This piece closes the gear case of a robot vacuum's right wheel arm and links the arm to its spring and drop switch. Origin: the arm's pivot on the case's inner face; x to the axle, y down, z outward.

- Case rim at z 13, drawn round radii 15.2, 19 and 20.3 at x 0, 34.2 and 55.8. Its 2.2 mm screws: (-11, 0), (22, ±16), (77, 0).
- Gear pins, 2 mm, at x 15 and 34.2, end at z 14.9. Gears reach z 12.3.
- The axle's 3.9 mm tip, x 55.8, z 7.7 to 14.5, presses with up to 36 N when the wheel is at its torque limit.
- A spring hook pulls 12 N toward +x at y -35, z 14.
- The well's roof, y -23 to -25, has a slot at z 12.3 to 15.7, x -15.2 to 16.7, widened to z 3.8 ahead of x -9.8. Its rear end stops the arm at 27° of drop.
- Switch lever tip: (2.1, -34.2, 7.5). It trips after 2.1 mm toward +x and bottoms at 3.5.
- The well's wall is at z 18.1.

100,000 a year.

One moulding does three jobs: lid, bearing plate and lever. Glass-filled nylon is stiff enough to do them in a 2 mm plate.

The lever rises through the roof's slot to an eye at y -35. Where it leaves the case it is about 12 mm wide. There 12 N × 20 mm bends a section of 2 × 12² / 6 = 48 mm³, which gives 5 MPa.

A peg on the lever, 12.5 mm ahead of the pivot and 32 above it, reaches 8.5 mm inward. At 27° it has swung back far enough to press the switch by 3.3 mm, past its trip point and just short of its end.

Blind seats of 2.04 mm hold the gear pins captive. A deep boss gives the axle's tip a 4.1 mm bore; 36 N on 3.9 × 6.6 mm is only 1.4 MPa. On the pivot's axis, at x 0, a small ring ends at z 17.8, so a side push on the wheel is taken by the well's wall.

The model, in FreeCAD:

```python
"""Right arm cover."""

import math
import FreeCAD as App
import Part
from FreeCAD import Vector


def polar(r, angle, centre=(0, 0)):
    return Vector(centre[0] + r * math.cos(math.radians(angle)), centre[1] + r * math.sin(math.radians(angle)), 0)


DRAFT = 1
BIG, SMALL = 2.9, 2.2  # thread-forming screws
CLEAR = {BIG: 3.2, SMALL: 2.5}
WHEEL_STAGES = [(0.5, 12, 48, 0.35), (0.6, 12, 52, 0.35), (0.8, 12, 42, 0.35)]  # module, pinion, wheel, shift
ARM_RIM, ARM_OUT = 13, 15
ARM_SCREWS = [(-11, 0), (22, 16), (22, -16), (77, 0)]
LEVER_H, LEVER_R = 35, 3.5
TRIP, TRIP_R, TRIP_L = (12.5, 32), 2, 8.5  # peg for the drop switch, ahead of the pivot and above it


def centres(stages):
    """Distances of a gear train's shafts from its motor."""
    return [round(sum(m * (pinion + wheel) / 2 for m, pinion, wheel, _ in stages[:k]), 2) for k in range(len(stages) + 1)]


WHEEL_SHAFTS = centres(WHEEL_STAGES)
ARM_L = WHEEL_SHAFTS[-1]
SPRING_EYE_R = 1.2


def hull(*circles):
    """The outline of a band drawn round circles (x, y, r), given anticlockwise."""
    ways = [math.degrees(math.atan2(b[1] - a[1], b[0] - a[0]) - math.acos((a[2] - b[2]) / math.dist(a[:2], b[:2]))) for a, b in zip(circles, circles[1:] + circles[:1])]
    edges = []
    for k, (x, y, r) in enumerate(circles):
        before, after, following = ways[k - 1], ways[k], circles[(k + 1) % len(circles)]
        middle = before + (after - before) % 360 / 2
        start, end = polar(r, before, (x, y)), polar(r, after, (x, y))
        edges.append(Part.Arc(start, polar(r, middle, (x, y)), end).toShape())
        edges.append(Part.LineSegment(end, polar(following[2], after, following)).toShape())
    return Part.Face(Part.Wire(edges))


def plate(outline, z0, z1):
    return outline.translated(Vector(0, 0, z0)).extrude(Vector(0, 0, z1 - z0))


def pads(r, at, z0, z1):
    """Round pads from z0 to z1; the draft narrows them toward z1."""
    height = abs(z1 - z0)
    way = Vector(0, 0, math.copysign(1, z1 - z0))
    return [Part.makeCone(r, r - height * math.tan(math.radians(DRAFT)), height, Vector(x, y, z0), way) for x, y in at]


def bores(at, d, mouth, floor, lead=0.3):
    """Plain holes with a lead-in."""
    tools = []
    for x, y in at:
        tools.append(Part.makeCone(d / 2 + lead, d / 2, lead, Vector(x, y, mouth)))
        tools.append(Part.makeCylinder(d / 2, floor - mouth - lead, Vector(x, y, mouth + lead)))
    return tools


def holes(at, d, z0, z1):
    return [Part.makeCylinder(d / 2, z1 - z0, Vector(x, y, z0)) for x, y in at]


PIN_SEAT = 2.04
LOWER_MESH, UPPER_MESH = (2.7, 7.7), (8.2, 12.2)  # the two planes of a gear train
AXLE_TIP_D = 4


def arm_outline():
    return hull((0, 0, 15.2), (WHEEL_SHAFTS[2], 0, 19), (ARM_L, 0, 20.3), (WHEEL_SHAFTS[2], 0, 19))


side = 1

pins, trip = [(x, 0) for x in WHEEL_SHAFTS[1:3]], (-TRIP[0], -side * TRIP[1])

cover = plate(arm_outline(), ARM_RIM, ARM_OUT)
lever = plate(hull(*[(0, 0, LEVER_R), (*trip, TRIP_R + 0.3), (0, -side * LEVER_H, LEVER_R)][::side]), ARM_RIM, ARM_OUT)  # lever for the spring and the drop switch
screw_lugs = [Part.makeCylinder(2.6, ARM_OUT - ARM_RIM, Vector(x, y, ARM_RIM)) for x, y in ARM_SCREWS]
cover = cover.multiFuse([lever] + screw_lugs).removeSplitter()

bosses = pads(TRIP_R, [trip], ARM_RIM, ARM_RIM - TRIP_L)
bosses += pads(2.6, pins, ARM_RIM, UPPER_MESH[1] + 0.3)
bosses += pads(2.6, pins, ARM_OUT, ARM_OUT + 1.4)
bosses += pads(4, [(ARM_L, 0)], ARM_RIM, LOWER_MESH[1] + 0.2)
bosses += pads(4, [(ARM_L, 0)], ARM_OUT, ARM_OUT + 1.4)
ring = Part.makeCone(4, 3.9, 2.8, Vector(0, 0, ARM_OUT)).cut(Part.makeCone(2.4, 2.5, 2.8, Vector(0, 0, ARM_OUT)))  # bears on the well's wall
cover = cover.multiFuse(bosses + [ring]).removeSplitter()

cuts = holes([(0, -side * LEVER_H)], 2 * SPRING_EYE_R, ARM_RIM, ARM_OUT)
cuts += bores(pins, PIN_SEAT, UPPER_MESH[1] + 0.3, ARM_OUT + 0.1, 0.2)
cuts += bores([(ARM_L, 0)], AXLE_TIP_D + 0.1, LOWER_MESH[1] + 0.2, ARM_OUT)
cuts += holes(ARM_SCREWS, CLEAR[SMALL], ARM_RIM, ARM_OUT)

result = cover.cut(cuts).removeSplitter()
Part.show(result)
```
